A pointer on the front of the breaker shows whether the closing spring is charged. It needs a fixed mark behind it, between its two positions. Lettering will follow separately.
- The pointer is 72 mm long. Its tip stands 16 degrees left of straight down when discharged and 28 degrees right of it when charged.
- Its rear face passes 8 mm in front of the cover.
- The painted steel cover is flat down to 60 mm below the pointer's axis. Below that it rounds off with a 20 mm radius.
- Shaft seals occupy the cover down to 42 mm below the axis.
- The cover holds gas and may not be drilled.
- Full sun, rain and -30 to +40 °C; the mark must not weather away.
- 1,000 a year.

The pointer's tip reaches 69 mm below its axis, but the cover is flat only down to 60 mm. A printed film would follow the curve and bend the mark away from view. So the dial is a stiff plate of 1 mm aluminium 5052. It is glued on along its upper 14.5 mm, and the rest stands free over the curve. Glue also spares the cover any holes.

The plate is 148 x 25 mm and lies from 45.5 to 70.5 mm below the axis. That clears the shaft seals above and has the tip in front of the plate in both positions. The pointer passes 7 mm in front of it.

A single upright tick, 19 mm right of the axis, divides the two states. The tip stands 39 mm left of the tick's middle when discharged and 15 mm right of it when charged. The breaker hangs on a pole, and from 5 m the eye resolves about 1.5 mm. A bare line 0.3 mm wide couldn't be seen from the ground, so the tick is 3 mm wide, twice what the eye resolves, and black. It is engraved 0.3 mm deep and filled with outdoor enamel, which lies far thicker there than print and so outlasts it in sun and rain.

One laser engraves and cuts the plate. The front edges are broken by 0.3 mm. The enamel goes in last and is wiped off flush.

The part in OpenSCAD (millimetres):

```openscad
// Charge dial, seen from the front. The origin is the middle of its back, 19 right of the pointer's axis and 58 below it; z points at the viewer.

$fn = 96;

EDGE_BREAK = 0.3;  // chamfer round the front face
TAG_T = 1;
CHARGE_DIAL = [148, 25];
CORNER_R = 1;
TICK_W = 3;  // to be seen from the ground
TICK_DEPTH = 0.3;  // filled with black outdoor enamel
TICK_MARGIN = 2;
eps = 0.01;

module panel(w, h, r, t) {
    hull()
        for (x = [-1, 1], y = [-1, 1])
            translate([x * (w / 2 - r), y * (h / 2 - r), 0]) {
                cylinder(r = r, h = t - EDGE_BREAK);
                translate([0, 0, t - EDGE_BREAK])
                    cylinder(r1 = r, r2 = r - EDGE_BREAK, h = EDGE_BREAK);
            }
}

// Its pointer is read by the side of the engraved tick on which it stands.
module dial(length, width) {
    difference() {
        panel(length, width, CORNER_R, TAG_T);
        translate([-TICK_W / 2, -width / 2 + TICK_MARGIN, TAG_T - TICK_DEPTH])
            cube([TICK_W, width - 2 * TICK_MARGIN, TICK_DEPTH + eps]);
    }
}

dial(CHARGE_DIAL[0], CHARGE_DIAL[1]);
```
